A cast robot arm carries its cables in a channel. This part closes the channel's outer side against spatter. It comes off for cable work and adds no strength; the casting is stiff without it.

Heights are measured up the arm's centreline from the shoulder axis. The milled rim is flat from height 97 to 437. It is 105 mm wide between heights 160 and 420, and wider below. Six M5 threads lie 43 mm to each side, at heights 134, 260 and 386. Two 50 mm hand holes, at 238 and 312, must be covered. A 35 mm conduit leaves the channel at each end, crossing the rim's plane at about height 110 (26° to the plane, 11 mm aside) and height 400 (48°). 400 a year.

It only has to keep spatter out and lie flat, so a plain 2 mm sheet of DC01 is enough. It is laser-cut and painted. There are no bends and no tooling.

The plate runs from height 98 to 432. Its straight part is 103 mm wide, 1 mm inside the arm's edge on each side, so no sheet edge stands proud there. Toward the lower end it widens to only 108 mm, which keeps it at least 0.5 mm inside the arm's side. With a lower end of 114 mm, the sheet's edge would stand up to 1.1 mm outside the arm's side below about height 145.

Each end has a tapered notch for its conduit, open outward, so the cover lifts off without disturbing the cables. The notches end in radii of 18 and 19 mm, at about heights 159 and 372. The lower notch's mouth is 80 mm wide, because its conduit leans 25° sideways. That leaves about 4 mm at each conduit, as both move with the arm. With a 70 mm mouth the lower conduit would pass 0.4 mm from the notch's edge; with a notch that ends at height 376 the upper one would pass 0.5 mm from its end. Both would chafe on the cut sheet. Both hand holes lie in the solid middle. Six 5.5 mm holes take the M5 screws.

The model, in CadQuery:

```python
"""Arm cover."""

import cadquery as cq


def grid_of(us, vs, about=(0, 0)):
    return [(about[0] + u, about[1] + v) for u in us for v in vs]


def both_sides(half):
    return half + [(-p[0], *p[1:]) for p in half[::-1] if p[0]]


CLEARANCE = {3: 3.4, 4: 4.5, 5: 5.5, 6: 6.6, 8: 9, 10: 11, 12: 13.5, 16: 18}
SHEET = 2
ARM_COVER_SCREWS = grid_of((-43, 43), (134, 260, 386))
ARM_COVER = [(0, 184, 18), (40, 98, 2), (54, 98, 3), (51.5, 160), (51.5, 432, 3), (33, 432, 2), (0, 328, 19)]  # one half; the notches clear the conduits by about 4

points = both_sides(ARM_COVER)
cover = cq.Workplane("XY").polyline([p[:2] for p in points]).close().extrude(SHEET)

# a third number rounds that corner
for x, y, *radius in points:
    if radius:
        corner = cq.selectors.NearestToPointSelector((x, y, SHEET / 2))
        cover = cover.edges("|Z").edges(corner).fillet(radius[0])

result = (
    cover.faces(">Z")
    .workplane(origin=(0, 0, SHEET))
    .pushPoints(ARM_COVER_SCREWS)
    .hole(CLEARANCE[5])
)
```
